The sprung lid of our splashproof wall socket needs a pin to turn on. It swings 110° between two plastic cheeks. Distances run along the hinge axis from the middle.

The near cheek lies between 14 and 17 mm and has a 4.7 mm hole. The far cheek starts at 13.97 mm on the other side and also ends at 17. Its hole is 3.8 mm, with a recess 5.6 mm wide sunk from outside to 15.8 mm. The lid's two knuckles, at 11.2 to 13.7 mm each side, have 4.7 mm holes. Between them sits the spring's arbor, a tube 21.8 mm long with a 4.7 mm bore.

The wound spring presses across the pin with up to about 50 N near each end of the arbor. The pin goes in last, from the near side. It must then stay in for good. Volume is 100,000 a year.

This pin must slide through five holes from one side and then never come out. A thermoplastic can be headed with heat after fitting, which saves a clip or screw. I chose PA6-GF30 V0, injection moulded, because the glass fibre stiffens it against a spring that never lets go.

The 4.5 mm shank leaves 0.2 mm in its holes, so the lid turns freely. At the far cheek it steps down to a 3.6 mm neck. The shoulder stops against the cheek's inside, and the staked head, 5.6 mm wide and 1.2 mm thick, fills the recess outside. They catch the cheek's 1.83 mm web on a neck 1.85 mm long.

The head needs 1.2 × (5.6 / 3.6)² = 2.9 mm of plain neck beyond the recess floor before staking.

The spring's 50 N acts 4.6 mm from mid-cheek, which stresses the shank to 32 × 50 × 4.6 / (π × 4.5³) = 26 MPa.

The part in OpenSCAD (millimetres):

```openscad
// Hinge pin. The far cheek is caught between the pin's shoulder and its heat-staked head.

$fn = 96;

PLAY = 0.2;
CHEEK_X = 17;
CHEEK_T = 3;
PIN_D = 4.5;
// the pin's far end
NECK_D = 3.6;
STAKE_D = 5.6;
STAKE_T = 1.2;

shank = PIN_D / 2;
neck = NECK_D / 2;
shoulder = CHEEK_T - CHEEK_X + 0.05;
seat = STAKE_T - CHEEK_X;
end = seat - STAKE_T;

module pin() {
    // profile points are [radius, position along the pin]
    rotate([0, 90, 0])
        rotate_extrude()
            polygon([
                [0, CHEEK_X],
                [shank - 0.3, CHEEK_X],
                [shank, CHEEK_X - 0.3],
                [shank, shoulder + 0.4],
                [shank - PLAY, shoulder],
                [neck, shoulder],
                [neck, seat],
                [STAKE_D / 2, seat],
                [STAKE_D / 2, end],
                [0, end]
            ]);
}

pin();
```
